- Sheet for a servomotor's rotor core, 60 mm long, which carries magnets on its outside.
- Magnets: ten poles in two rows, each row 30 mm long. Each magnet is 13 mm wide and 3.2 mm thick with a flat underside, whose two long edges are chamfered by 0.3 mm. It is glued on, with its crown 27.25 mm from the axis.
- The two rows must stand 3° apart, to cancel cogging.
- Shaft: 32.04 mm diameter, with one lengthwise groove 5 mm wide whose floor is 14 mm from the axis.
- 16 N m peak at up to 2,000 rpm. Inertia should be low.
- The press gives one piece a stroke; 1.2 million are needed a year.

Two rows 3° apart seem to need two different sheets, and so two dies. One is enough if the poles stand 1.5° off the locating tab: half of the sheets are stacked turned over, and the rows come out 3° apart.

The sheet is 0.5 mm M400-50A, stamped. Ten flats lie 24 mm from the axis, which with 0.04 mm of glue puts the magnets' crowns at 27.25 mm. Ribs 0.9 mm high stand between the flats and leave 13.1 mm, so each magnet finds its place without a jig.

The 32 mm bore presses on the shaft with 0.04 mm. A tab 4.8 mm wide runs in the shaft's groove, lines the sheets up and backs the press fit for torque.

Under the middle of each pole, where the flux is least, a 4 mm hole takes out weight. It leaves 2 mm of steel on either side.

The part in build123d (millimetres):

```python
"""Rotor lamination. A flat for each pole between two locating ribs, and a lightening hole under it, where the flux is least. The poles stand half the skew off the tab, so the rear pack is the front one turned over."""

import math
from build123d import *

TEETH = 12
SHEET = 0.5
POLES = 10
SKEW = 180 / math.lcm(TEETH, POLES)  # the two rows stand half a period of the cogging apart, which leaves 0.01 N m of it
CORE_FLAT = 24
CORE_RIB = 0.9
CORE_BORE = 32
LIGHT_R, LIGHT_D = 20, 4
MAGNET_W = 13
TAB_W = 4.8
TAB_R = 14.3


def polar(radius, degrees):
    return radius * math.cos(math.radians(degrees)), radius * math.sin(math.radians(degrees))


def rotated(rows, degrees):
    c, s = polar(1, degrees)
    return [(x * c - y * s, x * s + y * c, *more) for x, y, *more in rows]


def outline(rows):
    """A face through corners (x, y) or (x, y, radius)."""
    clockwise = sum(a[0] * b[1] - a[1] * b[0] for a, b in zip(rows, rows[1:] + rows[:1])) < 0
    with BuildSketch() as face:
        with BuildLine():
            Polyline(*[row[:2] for row in (rows[::-1] if clockwise else rows)], close=True)
        make_face()
        for x, y, radius in (row for row in rows if len(row) > 2):
            fillet(face.vertices().sort_by_distance((x, y, 0))[0], radius)
    return face.sketch


POCKET_HALF = MAGNET_W / 2 + 0.05
CORE_OUTLINE = [row for k in range(POLES) for row in rotated([(CORE_FLAT + CORE_RIB, -POCKET_HALF, 0.3), (CORE_FLAT, -POCKET_HALF, 0.3), (CORE_FLAT, POCKET_HALF, 0.3), (CORE_FLAT + CORE_RIB, POCKET_HALF, 0.3)], k * 360 / POLES + SKEW / 2)]
LIGHT_HOLES = [polar(LIGHT_R, k * 360 / POLES + SKEW / 2) for k in range(POLES)]

with BuildPart() as lamination:
    with BuildSketch():
        add(outline(CORE_OUTLINE))
        Circle(CORE_BORE / 2, mode=Mode.SUBTRACT)
        add(outline([(CORE_BORE / 2 + 1, -TAB_W / 2), (CORE_BORE / 2 + 1, TAB_W / 2), (TAB_R, TAB_W / 2, 0.3), (TAB_R, -TAB_W / 2, 0.3)]))
        with Locations(*LIGHT_HOLES):
            Circle(LIGHT_D / 2, mode=Mode.SUBTRACT)
    extrude(amount=SHEET)

result = lamination.part
```
